- Closes the outer end of a floor frame that carries two columns of a blow moulding machine. The frame travels apart from the machine's bed and must keep the columns' spacing when it is lifted.
- Sills: two parallel steel box sections, 400 mm wide, 200 mm high, 10 mm wall, 2550 mm apart between centres. This part lies between them, centred on the columns' line.
- Column pads: 520 mm wide, centred on the sills. Each reaches 60 mm inward over this part, level with the sills' tops.
- The threads for the columns' screws run out through the pads 235 mm either side of the columns' line, and need free space below.
- Load: 100 kN a column (400 kN of platform on four). Spread evenly, 60/520 of it, or 11.5 kN, reaches each end.
- Floor: 20 mm below the sills' undersides.
- Feet: 20 mm plates under the sills, centred below the columns, 560 mm across the sills and 240 mm along them. Each reaches 80 mm inward under this part. There, 40 mm from the sill's side, it has a 26 mm anchor hole and an M24 jacking thread, one 50 mm to each side of the columns' line. Both are worked from above.
- 80 a year, for a dusty hall.

The brief asks for a tie that holds two sills 2550 mm apart and also supports the inner edges of the column pads.

It is a 400 x 200 x 10 mm box section in S235, sawn to length and welded in. The sills use the same section, so no further stock size is needed. S235 welds readily, and the load is small.

The length is the clear gap between the sills: 2550 − 400 = 2150 mm. Square saw cuts are enough: the side walls butt against flat metal, and the top and bottom walls meet the sills' 15 mm corner radii. These leave a groove, 1 mm wide at its root and 15 mm at the surface, which is filled with weld and ground flush before pads and feet cover it.

At 200 mm high, its top is flush with the sills, so the pads bear on both. A lower section would leave the pads' inner 60 mm hanging.

The 400 mm width braces the corners against going out of square. It also ends 35 mm short of the screws' centres, so an M24 thread passes 23 mm clear of the side wall.

A closed box would cover the inner anchor hole and jacking thread of both feet, and the pads bar the way from above. So each end has two 60 mm holes in the bottom wall, 40 mm from the end and 50 mm either side of the middle. They pass a 36 mm socket, which is about 50 mm across. Its ratchet comes in through a hand hole 200 mm long and 120 mm high, at mid-height in one side wall, starting 40 mm from the end. All are cut before the part is welded in, with that wall facing away from the bed. A drill has no room under the pads, so the anchors are set in the floor first and the frame is lowered over them.

Where the holes and the hand hole meet, the section keeps over three quarters of its stiffness against going out of square. The other side wall alone carries the 11.5 kN at 6 N/mm² of shear.

The part in build123d (millimetres):

```python
"""Cross sill."""

from build123d import *

UP = (0, 0, 1)
RIGHT = (1, 0, 0)
FAR = (0, 1, 0)
COLUMN_X = 1275
SILL_BOX = (400, 200, 10)
FOOT_HOLES, FOOT_ACCESS = (40, 50), 60  # a foot's anchor hole and jacking thread: from this part's end, and either side of its middle; the holes over them
HAND_HOLE, HAND_HOLE_START = (200, 120, 20), 40  # long, high, corner; from this part's end
BOTH = (-1, 1)
CUT = Mode.SUBTRACT
CENTRE = ((0, 0),)


def across(axis, at):
    """The sketch plane square to an axis. Its coordinates are (y, z) for X, (x, z) for Y and (x, y) for Z."""
    return {"X": Plane.YZ.offset(at), "Y": Plane.XZ.offset(-at), "Z": Plane.XY.offset(at)}[axis]


def push(sketch, start, end, axis, mode):
    extrude(sketch, amount=end - start, dir={"X": RIGHT, "Y": FAR, "Z": UP}[axis], mode=mode)


def pad(w, h, start, end, at=CENTRE, axis="Z", r=0, mode=Mode.ADD):
    with BuildSketch(across(axis, start)) as pads:
        with Locations(*at):
            RectangleRounded(w, h, r) if r else Rectangle(w, h)
    push(pads.sketch, start, end, axis, mode)


def window(w, h, start, end, at=CENTRE, axis="Z", r=0):
    pad(w, h, start, end, at, axis, r, CUT)


def bore(d, start, end, at=CENTRE, axis="Z"):
    with BuildSketch(across(axis, start)) as rounds:
        with Locations(*at):
            Circle(d / 2)
    push(rounds.sketch, start, end, axis, CUT)


section = SILL_BOX
length = 2 * COLUMN_X - SILL_BOX[0]
axis = "X"

w, h, wall = section
with BuildPart() as part:
    pad(w, h, -length / 2, length / 2, axis=axis, r=1.5 * wall)
    window(w - 2 * wall, h - 2 * wall, -length / 2, length / 2, axis=axis, r=0.5 * wall)
    for s in BOTH:
        bore(FOOT_ACCESS, -h / 2, wall - h / 2, [(s * (length / 2 - FOOT_HOLES[0]), t * FOOT_HOLES[1]) for t in BOTH])  # in the bottom wall
        window(*HAND_HOLE[:2], w / 2 - wall, w / 2, [(s * (length / 2 - HAND_HOLE_START - HAND_HOLE[0] / 2), 0)], "Y", HAND_HOLE[2])  # this wall faces away from the bed

result = part.part
```
